A depth camera looks forward through a window in the robot's nose, and it needs a mount on the steel floor plate behind it. Take the plate's top and front edge as datum. The camera is 90 wide, 24 high and 24 deep, and weighs 75 g. Its back stands 22 mm ahead of the edge, and its middle is 12 mm above the plate's top. Two M3 threads in its back are 45 mm apart at that height. The plate has two M4 threads, 36 mm apart, 50 mm behind the edge. A cover closes the space 30 mm above the plate. The camera is screwed on at the bench, and the mount then slides in from the front. Indoor use, 200 a year.

The camera hangs in front of the plate and its threads face back, so an angle joins the two: a foot along the plate and an upright behind the camera. The load is 75 g, so 2 mm sheet is ample, and 5052 folds without cracking and needs no paint indoors.

The foot is 82 mm long. It spans the 22 mm overhang and the 50 mm back to the M4 screws, with 10 mm of metal behind their centres. The upright is 20 mm high, lower than the camera's top and well under the cover; it leaves 8 mm above the centres of the M3 holes. A width of 60 mm gives 7.5 mm outside those centres.

Holes of 3.4 and 4.5 mm let the fitter square the camera up before tightening. Laser cutting and one fold make it.

The model, in CadQuery:

```python
"""Camera bracket. The origin lies level with the floor plate's top, at the camera's back, 22 ahead of the plate's front edge; the front is -y.

The heights EYE_Z and FLOOR_Z count from the ground, and the y values of camera and screws from the robot's drive axle.
"""

import cadquery as cq

SIDES = (-1, 1)
CLEAR = {3: 3.4, 4: 4.5, 5: 5.5, 6: 6.6, 8: 9}  # clearance holes, ISO 273 medium
SHEET, BEND_R = 2, 2  # all folded pieces
EYE_Z = 98
FLOOR_Z = 80
FLOOR_T = 6
FLOOR_TOP = FLOOR_Z + FLOOR_T
CAMERA, CAMERA_Y, CAMERA_PITCH = (90, 24, 24), -336, 45  # size, front face, screws
CAMERA_BACK, BRACKET_W, BRACKET_FOOT = CAMERA_Y + CAMERA[2], 60, 82
CAMERA_SCREWS = [(side * 18, -240) for side in SIDES]


def span(size, middle=0):
    return middle - size / 2, middle + size / 2


top = EYE_Z + 8 - FLOOR_TOP

bracket = (
    cq.Workplane("YZ")
    .polyline([(0, top), (0, 0), (BRACKET_FOOT, 0), (BRACKET_FOOT, SHEET), (SHEET, SHEET), (SHEET, top)])
    .close()
    .extrude(BRACKET_W / 2, both=True)
    .edges(cq.selectors.NearestToPointSelector((0, 0, 0)))
    .fillet(BEND_R + SHEET)
    .edges(cq.selectors.NearestToPointSelector((0, SHEET, SHEET)))
    .fillet(BEND_R)
)
bracket = (
    bracket.copyWorkplane(cq.Workplane("XY", origin=(0, 0, SHEET)))
    .pushPoints([(x, y - CAMERA_BACK) for x, y in CAMERA_SCREWS])
    .hole(CLEAR[4], SHEET)
)
bracket = (
    bracket.copyWorkplane(cq.Workplane("XZ"))
    .pushPoints([(x, EYE_Z - FLOOR_TOP) for x in span(CAMERA_PITCH)])
    .hole(CLEAR[3], SHEET)
)

result = bracket
```
